A floor-standing projector looks up at a sculpture through the front of its housing. Visitors' feet and hands will find the lens, so it needs a guard that also carries a window.
- Base: an upright 2 mm steel plate, to which the guard is welded. The beam leaves it at 28° above the level.
- Opening in the plate: 170 mm high, 150 mm wide, rounded ends.
- Lens: its front is 30 mm behind the plate's outer face along the beam. The picture's corners spread at 28° from the beam's axis.
- Window: round glass 155 mm across and 4 mm thick, square to the beam, its outer face 3 mm inside the guard's outer end. It is bedded in silicone on a steel ring, 3 mm thick with a 145 mm bore, which is welded into the guard.
- Load: a 500 N knock at the outer end.
- Painted, one a year.

Round glass square to the beam calls for a round tube along the beam. Stock of 160 x 2 mm has a 156 mm bore, which takes the 155 mm glass with room for sealant.

On its axis the tube is 85 mm long. At the mouth the light has come 115 mm from the lens, and its corners lie 115 × tan 28° = 61 mm off the axis, inside the bore's 78 mm radius. The ring under the glass is tighter. Its outer face lies 7 mm inside the mouth, 108 mm from the lens, where the corners are 108 × tan 28° = 57 mm off the axis. Its radius of 72.5 mm leaves 15 mm for the light's own width at the lens.

One end is sawn square, the other at 28° so that it lies flat on the upright plate. That leaves about 42 mm of tube on its short side and 128 mm on its long side. The slanted foot is an oval 181 mm high, which surrounds the plate's opening. The knock makes about 43 N m, which such a wide tube takes at around 1 MPa.

CAD program (CadQuery, mm):

```python
"""Shroud. The lens hood. Its own z is the beam, and its root is cut to lie on the plate."""

import math
import cadquery as cq

BEAM_PITCH = 28
SHROUD_D, SHROUD_WALL, SHROUD_LENGTH = 160, 2, 85


def sin(a):
    return math.sin(math.radians(a))


def cos(a):
    return math.cos(math.radians(a))


plate = cq.Plane(
    origin=(0, 0, 0), xDir=(1, 0, 0), normal=(0, -sin(BEAM_PITCH), cos(BEAM_PITCH))
)
above_plate = (
    cq.Workplane(plate)
    .rect(4 * SHROUD_LENGTH, 4 * SHROUD_LENGTH)
    .extrude(2 * SHROUD_LENGTH)
)

result = (
    cq.Workplane("XY")
    .workplane(offset=SHROUD_LENGTH)
    .circle(SHROUD_D / 2)
    .circle(SHROUD_D / 2 - SHROUD_WALL)
    .extrude(-2 * SHROUD_LENGTH)
    .intersect(above_plate)
)
```
